Design the spacer post that keeps two insulating bars apart in a 690 V busbar support.

- It stands between two flat seats, 105.7 mm apart. Each seat is the floor of a round pocket, 11.5 mm deep and 20.6 mm across at the floor, with an R1 corner and a 7.5 mm hole in its middle.
- An earthed M6 stud runs through on the axis and clamps the post with 3 kN. The post must cover the stud all the way between the seats.
- The nearest live copper is 30 mm from the stud's axis and may reach 105 °C.
- Sideways, the clamped post should bear 0.5 kN between its ends before it tips.
- The material must resist tracking and put itself out.
- We need 9,000 a year.

This is a plain strut that also insulates, so a constant section is enough. Pultruded glass-polyester tube has its glass along the load and needs no mould or draft. It is sawn, then faced and chamfered, because both ends are seats and the length sets the gap.

The outside is 20 mm, which leaves 0.3 mm a side at the pocket's floor. A 1 mm chamfer clears the R1 corner, so the end sits flat. The 7 mm bore gives the stud 0.5 mm all round and leaves a 6.5 mm wall.

On the seat, 18 mm outside and 7.5 mm inside give 210 mm², so 3 kN makes 14 MPa. The wide end also resists tipping: 3 kN x 18 / 105.7 = 0.51 kN sideways before the post tips, just what is asked.

The model, in OpenSCAD:

```openscad
// Sleeve.

$fn = 96;

BAR_H = 100;
WELL_SINK = 2.5;
SLEEVE_D = 20;
SLEEVE_BORE = 7;
SLEEVE_LEAD = 1;
BAR_PLAY = 0.7;
SLEEVE_L = BAR_H + BAR_PLAY + 2 * WELL_SINK;

// Half section: radius along x, height along y
module sleeve() {
    rotate_extrude()
        polygon([
            [SLEEVE_BORE / 2, 0],
            [SLEEVE_D / 2 - SLEEVE_LEAD, 0],
            [SLEEVE_D / 2, SLEEVE_LEAD],
            [SLEEVE_D / 2, SLEEVE_L - SLEEVE_LEAD],
            [SLEEVE_D / 2 - SLEEVE_LEAD, SLEEVE_L],
            [SLEEVE_BORE / 2, SLEEVE_L]
        ]);
}

sleeve();
```
